A gripper for peat blocks has fingers cut from 1.9 mm hardened stainless sheet, each swinging 6 degrees on a shoulder screw, 60 times a minute. The screw's shoulder is 6 mm in diameter and 12 long, and the finger has a 10 mm hole there. This part is the finger's bearing, and it must stay fixed to the finger. The finger's paddle stands about 20 mm out of the sheet's plane, so a jammed block, at up to 410 N, tries to twist the finger on its pivot. Wet peat falls on it all day. The finger's upper end must keep its hardness. We need 160 a year.

Twist is the problem: 410 N at 20 mm is 8.2 N m. On the 1.9 mm sheet alone the hole's edges would carry about 6.5 kN. A boss along the whole shoulder brings that to about 1 kN, so it is 11.9 mm long and leaves 0.1 mm of end play.

Phosphor bronze runs well on a steel screw, doesn't rust in wet peat and takes silver solder. The solder joins it to the finger, whose upper end is clamped in copper to keep it cool.

A spigot of 9.92 mm enters the finger's 10 mm hole and leaves a thin gap for the solder to fill. It is 2.15 mm long, just more than the sheet. Behind it the body is 12 mm across, and its shoulder sets the finger square. The 6 mm bore is reamed in the lathe.

CAD program (CadQuery, mm):

```python
"""Finger boss. Silver-soldered into a finger, whose tail is kept cool in a copper clamp; its length on the pivot keeps the paddle from twisting open"""

import cadquery as cq

SKIN = 1.9
FINGER_PIVOT, FINGER_BOSS, FINGER_SEAT = (6, 12), 12, 10  # an ISO 7379 shoulder, and the boss that runs on it

(hole, shoulder), seat = FINGER_PIVOT, SKIN + 0.25
length = shoulder - 0.1

result = (
    cq.Workplane("XY")
    .circle((FINGER_SEAT - 0.08) / 2)
    .circle(hole / 2)
    .extrude(seat)
    .union(
        cq.Workplane("XY", origin=(0, 0, seat))
        .circle(FINGER_BOSS / 2)
        .circle(hole / 2)
        .extrude(length - seat)
    )
)
```
